A spraying drone needs folding propeller blades for its anticlockwise rotors (seen from above), 120,000 a year. Two blades make a rotor. At full power it must lift 183 N, at about 3,650 rpm. The next rotor's axis is 1,010 mm away and its blades are as long.

Each blade turns on a 12 mm sleeve, 36 mm from the shaft. Between the washer below and the plate above there are 10.7 mm, which include a flat-pressed spring washer of 0.5 mm. Toward the shaft stands a block, 34 mm wide, with its face 16.05 mm from the sleeve's axis. The folded blade must rest on it after 90° either way.

Blades hit twigs and get replaced in the field, so they should be cheap. Spray, sun and grit wear them.

Half the distance to the next rotor is 505 mm. I stop at 482 mm from the shaft, which leaves 46 mm between tips.

Cheap and replaceable means injection moulding, in glass-filled nylon. The blade is 75 mm wide at 138 mm from the shaft and 22 mm at the tip. Its angle falls from about 25° to 10°, since the tip moves faster. Thickness runs from 8.6 mm at the root to 1.6 mm.

At about 0.1 kg and 3,650 rpm it pulls with some 3 kN. Beside the 12.25 mm hole about 173 mm² remain, so 17 MPa on average. The outer blade rises toward the tip, and the pull then works against the bending from lift.

The eye is 10 mm thick and blends into the neck. Grooves from both faces, down to a 3.7 mm web, keep it from shrinking unevenly; they run along the pull, so the ribs between them carry it. Its flanks lie 16 mm from the hole's centre and rest on the block when folded. Without draft the grooves' walls would drag in the mould, so they have 1° a side, which widens a groove 3.15 mm deep by 0.11 mm at its mouth.

The model, in CadQuery:

```python
"""Blade CCW. The origin is the middle of its hole, 36 mm from the shaft; x runs out to the tip, y toward the leading edge, z up."""

import math
import cadquery as cq


def tan(a):
    return math.tan(math.radians(a))


def sketch(work, points):
    """A polygon on the workplane; a point's third number is the radius of its corner."""
    flat = [cq.Vector(p[0], p[1]) for p in points]
    for k, p in enumerate(flat):
        into, out = (p - flat[k - 1]).normalized(), (flat[(k + 1) % len(flat)] - p).normalized()
        radius = points[k][2] if len(points[k]) > 2 else 0
        half = into.getAngle(out) / 2
        start = p - into * (radius * math.tan(half))
        work = work.lineTo(start.x, start.y) if k else work.moveTo(start.x, start.y)
        if radius:
            crown = p + (out - into).normalized() * (radius / math.cos(half) - radius)
            end = p + out * (radius * math.tan(half))
            work = work.threePointArc((crown.x, crown.y), (end.x, end.y))
    return work.close()


EYE_R = 16
EYE_T = 10
SLEEVE_D = 12
BLADE = [(13, 15, -15, 0, 0, 8.6, 0.5), (28, 17.5, -19, 0.2, 0, 7.6, 0.5), (46, 21, -27.5, 3.5, -4, 5.8, 0.3), (72, 25, -41, 10, -14, 5.2, 0.15), (102, 27, -48, 12, -23, 4.6, 0.15),
         (130, 26.5, -47, 12.2, -21, 4.3, 0.15), (160, 25, -44, 12.5, -16.5, 4.2, 0.15), (205, 22.5, -40, 13.2, -9.3, 3.9, 0.15), (250, 20, -36, 14, -3, 3.6, 0.15),
         (295, 17.5, -31.5, 15, 2.2, 3.3, 0.15), (340, 15, -27, 16, 6.5, 2.9, 0.15), (378, 12.8, -23.3, 17, 9.7, 2.6, 0.15), (415, 10, -20, 18, 12.5, 2.2, 0.15),
         (446, 4, -18, 19, 15.2, 1.6, 0.15)]
AEROFOIL = [(0, 0), (0.05, 0.55), (0.15, 0.88), (0.32, 1), (0.55, 0.82), (0.8, 0.42), (1, 0)]
BLADE_LAND, EYE_WEB, NECK_GROOVES = 1, 3.7, [(0, 11.4), (6.2, 5.7), (9, 0), (6.2, -5.7), (0, -11.4)]     # where each starts


def aerofoil(x, lead, trail, z_lead, z_trail, thickness, belly):
    full = thickness - BLADE_LAND
    skins = [[cq.Vector(x, lead + (trail - lead) * c, z_lead + (z_trail - z_lead) * c + side * (BLADE_LAND / 2 + share * full * h)) for c, h in AEROFOIL]
             for side, share in ((1, 1 - belly), (-1, belly))]
    curves = [cq.Edge.makeSpline(skin, parameters=[c ** 0.7 for c, h in AEROFOIL]) for skin in skins]
    return cq.Wire.assembleEdges([curves[0], cq.Edge.makeLine(skins[0][-1], skins[1][-1]), curves[1], cq.Edge.makeLine(skins[1][0], skins[0][0])])


def blade_foil():
    return cq.Workplane(obj=cq.Solid.makeLoft([aerofoil(*station) for station in BLADE]))


def eye_section(z):
    """The eye's outline at height z; it narrows to both sides of its parting."""
    inset = abs(z) * tan(1.5)
    r, end = EYE_R - inset, 40 - inset
    return sketch(cq.Workplane("XY", origin=(0, 0, z)), [(-r, -r, r - 0.5), (end, -r), (end, r), (-r, r, r - 0.5)]).val()


def make_blade_ccw():
    half = EYE_T / 2
    eye = cq.Workplane(obj=cq.Solid.makeLoft([eye_section(z) for z in (-half, 0, half)], True))
    neck = sketch(cq.Workplane("XZ"), [(-20, -half), (17, -half, 35), (37, -0.3), (37, 0.1), (17, half, 35), (-20, half)]).extrude(20, both=True)
    part = eye.intersect(neck)   # the eye runs out into the neck
    part = part.union(blade_foil())
    part = part.cut(cq.Workplane("XY").circle((SLEEVE_D + 0.25) / 2).extrude(EYE_T, both=True))
    for s in (1, -1):   # grooves along the pull core out eye and neck; their walls have 1° of draft
        back, floor, mouth = NECK_GROOVES[0][1], s * EYE_WEB / 2, s * EYE_T
        lean = (EYE_T - EYE_WEB / 2) * tan(1)     # of a wall, from floor to mouth
        ring = [(back - 0.9, floor), (back + 0.9, floor), (back + 0.9 + lean, mouth), (back - 0.9 - lean, mouth)]
        part = part.cut(cq.Workplane("YZ").polyline(ring).close().revolve(180, (0, 0), (0, 1)))
        for x, y in NECK_GROOVES:
            run = sketch(cq.Workplane("XZ", origin=(0, y, 0)),
                         [(x, floor), (24, floor, 30), (38, 0.4 + 0.09 * y + floor, 30), (56, 2.2 + 0.22 * y + s * 4), (56, mouth), (x - (x and lean), mouth)]
                         ).extrude(2, both=True)
            walls = [(y - 0.9 + lean, 2 * floor - mouth), (y + 0.9 - lean, 2 * floor - mouth), (y + 0.9 + lean, mouth), (y - 0.9 - lean, mouth)]
            part = part.cut(run.intersect(cq.Workplane("YZ", origin=(-1, 0, 0)).polyline(walls).close().extrude(58)))
    return part


result = make_blade_ccw()
```
